- Keeps air at up to 0.7 MPa inside a gear room where a shaft passes out, and spaces the shaft's bearing from the housing. 6,000 a year.
- Datum: the housing step that it stands on, where the bore narrows from 23.985 to 22.5 mm.
- The bearing's outer ring, 24 mm outside, presses on it at 4.2 mm. The inner ring, 17.9 mm outside, and the shields, which lie 0.1 mm back inside 21.8 mm, must stay free.
- The shaft is 15.5 mm across up to 3.2 mm, then tapers to 14.99 mm. It swings 93°, 30 cycles a minute.
- A 17 mm collar on the shaft ends 0.2 mm before the datum. It stops on the cover when the shaft is put in, stays clear of it in use, and pushes it out with the bearing at a repair.
- Lithium soap grease is present. Air pushes outward with 185 N.

Two leaks need stopping, a still one round the outside and a turning one at the shaft. The cover is a brass ring with an O-ring groove for each, both from 1 to 3 mm. Bore, outside and both grooves are turned in one chucking, so they run true to each other.

The outer groove is 1.2 mm deep and squeezes its 1.5 mm ring by a fifth. The inner one gives 1.35 mm and a squeeze of a tenth, to keep the drag on the shaft low. A wall of 1.7 mm remains between the two.

The outside is 23.94 mm, a sliding fit in the housing. The bore of 15.7 mm clears the shaft by 0.1 mm a side, yet is small enough for the collar to push on. The bearing side is relieved by 0.2 mm inside 21 mm, so only the outer ring touches.

The part in CadQuery (millimetres):

```python
"""Seal cover."""

import cadquery as cq

EDGE = 0.3  # edge break and lead-in of seats
GLAND_W = 2
GLAND_DEPTH, TURNING_GLAND_DEPTH = 1.2, 1.35  # a still ring is squeezed by a fifth, one on a turning shaft by a tenth
SHAFT_ORING = 15.5
LAND_D = SHAFT_ORING  # the shaft's seal land: its ring isn't stretched, and passes clear of the key seat and retaining ring groove in the shaft's thinner end
BEARING_BORE = 15
BEARING_D = 24
COVER_D, COVER_BORE, COVER_W = 23.94, LAND_D + 0.2, 4.2
COVER_GLAND_Z = 1
COVER_GLAND_D, SHAFT_GLAND_D = BEARING_D - 2 * GLAND_DEPTH, LAND_D + 2 * TURNING_GLAND_DEPTH
COVER_RELIEF_D, COVER_RELIEF = 21, 0.2  # the cover touches the outer ring only


def band(inner_d, outer_d, z, width):
    """A ring or groove about Z."""
    return cq.Workplane("XY", origin=(0, 0, z)).circle(outer_d / 2).circle(inner_d / 2).extrude(width)


cover = (
    band(COVER_BORE, COVER_D, 0, COVER_W)
    .cut(band(COVER_GLAND_D, BEARING_D, COVER_GLAND_Z, GLAND_W))
    .cut(band(BEARING_BORE, SHAFT_GLAND_D, COVER_GLAND_Z, GLAND_W))
    .faces(">Z").workplane(origin=(0, 0, COVER_W))
    .hole(COVER_RELIEF_D, COVER_RELIEF)
    .faces("<Z").edges().chamfer(EDGE)
)

result = cover
```
